Four electrical fittings on the back of a robot trolley need a common carrier that can be wired on the bench. It closes a 72 wide × 100 high window in a steel column. The column has M5 threads at ±43 across and ±57 up from the window's middle; its back is 120 wide with 10 mm corner radii. A rubber gasket goes between.

The fittings are a mains inlet (M16), a main switch (M22, 36 mm knob), a fuse holder (M14) and a machine socket (M20). Each has a 1 mm deep flat on its thread and a nut behind, 4 mm wider across flats than the thread. The threads allow for up to 5 mm of plate. The carrier must be earthed by an M5 screw of its own, since gasket and paint insulate it. Users pull plugs and turn the switch daily, with coolant about. We make 300 a year.

Steel, because the carrier has to be earthed and take daily plugging: S235, 4 mm thick, laser-cut and tumbled. At this thickness the M5 earth thread in the middle gets five turns, and the nuts still find thread behind.

The plate is 100 × 130 mm with 7 mm corners. That is the full flat of the column's back and leaves a gasket land 14 mm wide at the sides and 15 mm above and below.

Switch and fuse sit 27 mm above the middle, inlet and machine socket 27 mm below. All four nuts then pass inside the window, and the switch's knob stays clear of the fuse. Each hole is 0.3 mm larger than its thread and has a matching flat, so a fitting can't turn when its plug or knob is twisted. The laser cuts these shapes at no extra cost.

The part in FreeCAD (millimetres):

```python
"""Connector plate. The flats in its holes keep switch, fuse holder and sockets from turning. The thread in its middle is for its earth screw."""

import math

import FreeCAD as App
import Part
from FreeCAD import Vector

PANEL_T = 4
PANEL_SIZE = (100, 130, 7)
PANEL_SCREWS = [(x, y) for x in (43, -43) for y in (57, -57)]
PANEL_PARTS = {"inlet": (16, -18, 27), "switch": (22, -17, -27), "fuse": (14, 20, -27), "socket": (20, 18, 27)}  # thread, x and y from the plate's middle
PANEL_FLAT = 1
PANEL_PLAY = 0.3
CLEAR = {2.5: 2.9, 3: 3.4, 4: 4.5, 5: 5.5, 6: 6.6, 8: 9}


def panel_outline():
    width, height, r = PANEL_SIZE
    x, y = width / 2, height / 2
    m = r * (1 - math.sqrt(0.5))
    edges = [
        Part.LineSegment(Vector(-x + r, -y, 0), Vector(x - r, -y, 0)),
        Part.Arc(Vector(x - r, -y, 0), Vector(x - m, -y + m, 0), Vector(x, -y + r, 0)),
        Part.LineSegment(Vector(x, -y + r, 0), Vector(x, y - r, 0)),
        Part.Arc(Vector(x, y - r, 0), Vector(x - m, y - m, 0), Vector(x - r, y, 0)),
        Part.LineSegment(Vector(x - r, y, 0), Vector(-x + r, y, 0)),
        Part.Arc(Vector(-x + r, y, 0), Vector(-x + m, y - m, 0), Vector(-x, y - r, 0)),
        Part.LineSegment(Vector(-x, y - r, 0), Vector(-x, -y + r, 0)),
        Part.Arc(Vector(-x, -y + r, 0), Vector(-x + m, -y + m, 0), Vector(-x + r, -y, 0)),
    ]
    return Part.Face(Part.Wire([e.toShape() for e in edges]))


def flatted(d):
    """The section of a thread with a flat, or of its hole."""
    r = d / 2
    y = r - PANEL_FLAT
    x = math.sqrt(r**2 - y**2)
    arc = Part.Arc(Vector(-x, y, 0), Vector(0, -r, 0), Vector(x, y, 0))
    flat = Part.LineSegment(Vector(x, y, 0), Vector(-x, y, 0))
    return Part.Face(Part.Wire([arc.toShape(), flat.toShape()]))


up = Vector(0, 0, PANEL_T)
plate = panel_outline().extrude(up)

holes = [Part.makeCylinder(CLEAR[5] / 2, PANEL_T, Vector(x, y, 0)) for x, y in PANEL_SCREWS]
for d, x, y in PANEL_PARTS.values():
    holes.append(flatted(d + PANEL_PLAY).translated(Vector(x, y, 0)).extrude(up))
holes.append(Part.makeCylinder(2.5, PANEL_T))

result = plate.cut(holes)
Part.show(result)
```
